Design the turning part of a drone's outrunner motor: 3 N·m at peak, 5,600 rpm, -28 to 85 °C at the part, 300 a year.

Heights are from the plane midway between two back-to-back motors.
- Bearings: two of 20 × 32 × 7 mm, the first starting at 5.5, with a 6 mm spacer between them.
- Magnets: a steel ring, 70.6 mm in bore and 73.2 outside, from 5.5 to 26.5.
- Rotor hub: seats at 27.5 with four M3 screws on a 52 mm circle. Its 31.94 mm pilot enters the bearings' bore and clamps their outer rings. Midway between the screws it has air holes, two of 11 mm at radius 27 and two of 6 mm at radius 23.5.
- Standing still: a boss of inner radius 19.5 up to 15; windings from radius 24.6 outward, up to 21.5; a lead guard up to 3.6.

Cooling air must reach the windings.

Two fits decide this part, since it is aluminium between steel rings. The bearing bore is 31.975 mm, 0.025 tight. Heating by 65 K opens it by 12 × 10⁻⁶ × 32 × 65 = 0.025 mm against the ring, so at 85 °C the grip is just used up, and the hub's clamp keeps the rings from creeping. The magnet seat is 0.07 mm oversize; at -28 °C it loses 0.04 and still grips. Two 2 mm pins back it up against 3 N·m / 35.3 mm = 85 N.

A sleeve of 36 mm clears the fixed boss by 1.5 mm and leaves a 2 mm wall. Its end lip, 1 mm thick, holds the first bearing and stays 0.9 mm off the lead guard. The disc is 5 mm thick, for the M3 threads, and runs 1 mm above the windings. Four 13 mm holes under the hub's air holes let the air in.

All the seats are round about one axis, so the part is turned from 7075, then drilled in a jig.

The model, in CadQuery:

```python
"""Rotor bell."""

import cadquery as cq

PIN_FIT = 0.02
BEARING_FIT = 0.025
CAN_FIT = 0.07
CAN_R0 = 35.3
CAN_R1 = 36.6
BEARING_R = 16
BEARING_U = 5.5
LIP_R = 14.75
BELL_SLEEVE_R = 18
BELL_DISC_U, CAN_END_U, BELL_U = 22.5, 26.5, 27.5
BELL_VENT_R, BELL_VENT_D = 27, 13  # cooling air comes in here, through the hub's air holes
HUB_SCREW_R = 26

BELL_BORE_R = BEARING_R - BEARING_FIT / 2  # the outer rings are shut in between the lip and the hub's pilot
CAN_SEAT_R = CAN_R0 + CAN_FIT / 2  # the magnet ring is shrunk on, against a shoulder, and pinned


def make_rotor_bell():
    bell = (
        cq.Workplane("XZ")
        .moveTo(LIP_R, BEARING_U - 1)
        .lineTo(BELL_SLEEVE_R - 0.3, BEARING_U - 1)
        .lineTo(BELL_SLEEVE_R, BEARING_U - 1 + 0.3)
        .lineTo(BELL_SLEEVE_R, BELL_DISC_U - 1.5)
        .tangentArcPoint((BELL_SLEEVE_R + 1.5, BELL_DISC_U), relative=False)
        .lineTo(CAN_SEAT_R - 0.4, BELL_DISC_U)
        .lineTo(CAN_SEAT_R, BELL_DISC_U + 0.4)
        .lineTo(CAN_SEAT_R, CAN_END_U)
        .lineTo(CAN_R1, CAN_END_U)
        .lineTo(CAN_R1, BELL_U)
        .lineTo(BELL_BORE_R + 0.4, BELL_U)
        .lineTo(BELL_BORE_R, BELL_U - 0.4)
        .lineTo(BELL_BORE_R, BEARING_U)
        .lineTo(LIP_R, BEARING_U)
        .close()
        .revolve(360, (0, 0, 0), (0, 1, 0))
    )

    # hub screws and air vents
    bell = (
        bell.faces(">Z").workplane(origin=(0, 0, BELL_U))
        .polarArray(HUB_SCREW_R, 45, 360, 4)
        .hole(3, BELL_U - BELL_DISC_U)
        .faces(">Z").workplane(origin=(0, 0, BELL_U))
        .polarArray(BELL_VENT_R, 0, 360, 4)
        .hole(BELL_VENT_D, BELL_U - BELL_DISC_U)
    )

    # reamed pin holes in the can's seat
    pin_hole = (
        cq.Workplane("YZ", origin=(CAN_SEAT_R, 0, (BELL_DISC_U + CAN_END_U) / 2))
        .circle((2 - PIN_FIT) / 2)
        .extrude(-4.6)
    )
    for a in (45, 225):
        bell = bell.cut(pin_hole.rotate((0, 0, 0), (0, 0, 1), a))
    return bell


result = make_rotor_bell()
```
